This is the rear half of a contactor's body, which holds the magnet. Datum: its centre on the steel mounting plate; z off the plate, in mm.

- Plate: M4 × 10 screws with 1.7 of washers at (47, 50) and (−47, −50). They need 4 of thread in the plate.
- Magnet core: 22 × 64 in x and y, its yoke from z 5 to 16, on a foam pad 2.5 thick when squeezed. Rivet heads stand 1.8 out of its long sides at y ±24, 5.2 across.
- Coil bobbin: wings 28 wide, from z 42.5 to 45, run into both long sides, and out through the right one.
- Front housing: 84 × 114 outside and 79.2 × 109.2 inside, seated at z 45. Tapping screws of 3.5 at (45.5, 34) and (−45.5, −34) reach 13 below that.

A 0.23 kg armature strikes the core up to 30 times an hour. The core may reach 130 °C, an estimate to be tested. Live parts are near, so it must insulate and resist flame. 20,000 a year.

Heat, live parts and repeated blows call for glass-filled, flame-retardant nylon, injection moulded as an open tray 45 mm deep. With 0.5° of draft its walls grow from 2 mm at the mouth to about 2.7 mm at the floor. The 2.5 mm floor lies flat on the steel plate, so the armature's blows pass through it without bending it.

Ribs reaching z 16 locate the core's yoke with 0.2 mm of play. Those along its sides are 32 mm long and end short of the rivet heads. Notches 28.4 mm wide and 2.5 mm deep take the bobbin's wings flush with the rim, where the front housing can clamp them.

The ears are 4.3 mm thick: 10 − 1.7 − 4.3 leaves the 4 mm of thread that the plate needs. Each housing screw gets a 9 mm post with a 2.9 mm pilot hole, 14 mm deep. The posts are cored out from behind, because solid ones would sink and cool slowly.

The part in OpenSCAD (millimetres):

```openscad
// Contactor frame.

$fn = 96;

DRAFT = 0.5;
WALL = 2.5;
ROOT_R = 0.6;
PLAY = 0.2;
BODY = [84, 114];
ROOM = [79.2, 109.2];
FRAME_H = 45;
EAR_T = 4.3;
FEET = [[47, 50], [-47, -50]];
TIES = [[45.5, 34], [-45.5, -34]];
CORE_L = 64;
STACK = 22;
YOKE = 11;
CORE_Z = 5;
BOBBIN_Z = CORE_Z + YOKE;
WING_W = 28;
SIDES = [1, -1];
MIDDLE = [[0, 0]];
eps = 0.01;

function both_ends(xs, y) = [for (x = xs, s = SIDES) [x, s * y]];

// A drafted round post from z = -sink to h, with radius r at z = 0 and its end edge rounded by end_r.
module post(r, h, end_r, draft, sink) {
    t = tan(draft);
    steps = 16;
    arc_x = r - (h - end_r) * t - end_r / cos(draft);
    end = end_r > 0
        ? [for (i = [0 : steps])
            let (a = draft + (90 - draft) * i / steps)
            [arc_x + end_r * cos(a), h - end_r + end_r * sin(a)]]
        : [[r - h * t, h]];
    rotate_extrude()
        polygon(concat([[0, -sink], [r + sink * t, -sink]], end, [[0, h]]));
}

// A drafted block from z = -sink to h, with the given size at z = 0.
module block(size, h, draft, sink) {
    t = tan(draft);
    base = [size[0] + 2 * sink * t, size[1] + 2 * sink * t];
    top = [size[0] - 2 * h * t, size[1] - 2 * h * t];
    translate([0, 0, -sink])
        linear_extrude(height = h + sink, scale = [top[0] / base[0], top[1] / base[1]])
            square(base, center = true);
}

// A drafted extrusion that narrows from z0 to z1. size: a diameter or [width, height].
// r rounds its corners, end_r the edges at z1; sink extends it backwards from z0.
module boss(size, z0, z1, at = MIDDLE, r = 0, end_r = 0, draft = DRAFT, sink = 0) {
    h = abs(z1 - z0);
    for (p = at)
        translate([p[0], p[1], z0])
            rotate([z1 < z0 ? 180 : 0, 0, 0])
                if (!is_list(size))
                    post(size / 2, h, end_r, draft, sink);
                else if (r > 0)
                    hull()
                        for (sx = SIDES, sy = SIDES)
                            translate([sx * (size[0] / 2 - r), sy * (size[1] / 2 - r), 0])
                                post(r, h, end_r, draft, sink);
                else
                    block(size, h, draft, sink);
}

module pocket(size, z0, z1, at = MIDDLE, r = 0, end_r = 0, draft = DRAFT) {
    boss(size, z0, z1, at, r, end_r, draft, sink = eps);
}

module hole(size, z0, z1, at = MIDDLE) {
    pocket(size, z0, z1, at, draft = 0);
}

difference() {
    union() {
        difference() {
            union() {
                boss(BODY, 0, FRAME_H, r = 3);
                boss([13, 10], 0, EAR_T, [for (i = [0, 1]) FEET[i] - [SIDES[i] * 1.5, 0]], r = 2);
                boss(9, 0, FRAME_H, TIES);
            }
            pocket(ROOM, FRAME_H, WALL, r = 1.5, end_r = ROOT_R);
        }
        // nest of the core
        boss([2, 32], WALL, BOBBIN_Z, [for (s = SIDES) [s * (STACK / 2 + 1 + PLAY), 0]], sink = eps);
        boss([16, 2], WALL, BOBBIN_Z, both_ends([0], CORE_L / 2 + 1 + PLAY), sink = eps);
    }
    hole([BODY[0], WING_W + 2 * PLAY], FRAME_H, FRAME_H - WALL);
    hole(4.5, 0, EAR_T + eps, FEET);
    pocket(4.6, 0, FRAME_H - 16, TIES);
    pocket(2.9, FRAME_H, FRAME_H - 14, TIES);
}
```
